The inner arm of a column crane hangs from this part and turns on it. Heights are from the top of the column's head.
- Bearing: self-aligning, 50 × 90 × 28 mm, from 130 to 158 mm, on a fixed spindle. Its outer ring belongs to this part.
- Bearing locknut, 70 mm across, directly above it.
- Spindle's flange: 132 mm across, up to 23 mm.
- Fixed rubber buffers reach up to 35 mm and in to 74 mm from the axis; this part swings past them.
- Arm: steel box section 120 × 120 × 5 mm, from 45 to 165 mm, welded on.
- Stop dog: steel, 20 mm thick, welded to this part from 27 to 45 mm and to the arm's underside. It strikes the buffers at either end of the swing.
- Cap: seats at 170 mm, with a 90 × 3 mm spigot, a 112 mm flange and four M4 screws on a 102 mm circle.
- Loads: in the proof test, 5.6 kN sideways at the bearing and 2.1 kN down; at the end of a free swing, 9.5 kN from a buffer on the stop dog.
- 120 a year, painted, indoors.

The part is welded to a box beam and must still hold a bearing truly. It is turned from S355 hollow bar, which welds well, and the 90 mm seat is bored only after welding, when the distortion is over.

The hub is 145 mm long, starting 2 mm above the spindle's flange. The bearing enters from below through a 92 mm bore. Above it an 8 mm thick lip, 80 mm in bore, rests on the outer ring and hangs the arm's weight on it. The lip clears the 70 mm locknut by 5 mm all round.

The outside is 150 mm, which leaves 30 mm of wall round the seat and metal for the cap's M4 threads. At that size the hub would strike the buffers, which come in to 74 mm, so the lowest 14 mm is turned down to 132 mm. That step ends 4 mm above them. A short 90 mm recess at the top centres the cap.

The part in CadQuery (millimetres):

```python
"""Shoulder hub. Hangs on one self-aligning bearing. z = 0 is its underside, 25 mm above the top of the column's head."""

import cadquery as cq

PITCH = {3: 0.5, 4: 0.7, 5: 0.8, 6: 1, 8: 1.25, 10: 1.5, 12: 1.75, 16: 2}
P7 = -0.04
CUP_D = 90
SPHERICAL_W, SPHERICAL_SEAT, SPHERICAL_WAY = 28, 12, 92  # shoulder: one sealed spherical roller bearing 50 x 90 x 28, under the hub's top
FLANGE_D = 132
HUB_BORE = 80
SHOULDER_HUB_D, SHOULDER_HUB_L, SHOULDER_SKIRT = 150, 145, 14
CAP_PCD = 102
CAP_BOLTS = 4
CAP_SPIGOT = 3
CAP_THREAD = 10


def tap_drill_depth(size, depth):
    return depth + 2 * PITCH[size]


def tapped(size, depth):
    """A blind thread below z = 0, with the rest of its tap-drill hole."""
    core, bottom = (size - PITCH[size]) / 2, tap_drill_depth(size, depth)
    return (
        cq.Workplane("XZ")
        .polyline([(0, 0), (size / 2, 0), (size / 2, -depth), (core, -depth), (core, -bottom), (0, -bottom - 0.6 * core)])
        .close()
        .revolve(360, (0, 0, 0), (0, 1, 0))
    )


SEAT_R = (CUP_D + P7) / 2

skirt, radius, length = FLANGE_D / 2, SHOULDER_HUB_D / 2, SHOULDER_HUB_L
recess, high, low = length - CAP_SPIGOT - 1, length - SPHERICAL_SEAT, length - SPHERICAL_SEAT - SPHERICAL_W
bore, way = HUB_BORE / 2, SPHERICAL_WAY / 2
bevel = 1

# The (radius, z) outline, its square outer corners broken by bevel
outline = [
    (skirt - bevel, 0), (skirt, bevel),
    (skirt, SHOULDER_SKIRT),
    (radius - bevel, SHOULDER_SKIRT), (radius, SHOULDER_SKIRT + bevel),
    (radius, length - bevel), (radius - bevel, length),
    (SEAT_R + bevel, length), (SEAT_R, length - bevel),
    (SEAT_R, recess),
    (bore + bevel, recess), (bore, recess - bevel),
    (bore, high + bevel), (bore + bevel, high),
    (SEAT_R, high),
    (SEAT_R, low),
    (way, low - 2),
    (way, bevel), (way + bevel, 0),
]
hub = cq.Workplane("XZ").polyline(outline).close().revolve(360, (0, 0, 0), (0, 1, 0))

# The threads for its cap
thread = tapped(4, CAP_THREAD).val()
threads = (
    cq.Workplane("XY", origin=(0, 0, length))
    .polarArray(CAP_PCD / 2, 45, 360, CAP_BOLTS)
    .eachpoint(lambda loc: thread.moved(loc), True)
)

result = hub.cut(threads)
```
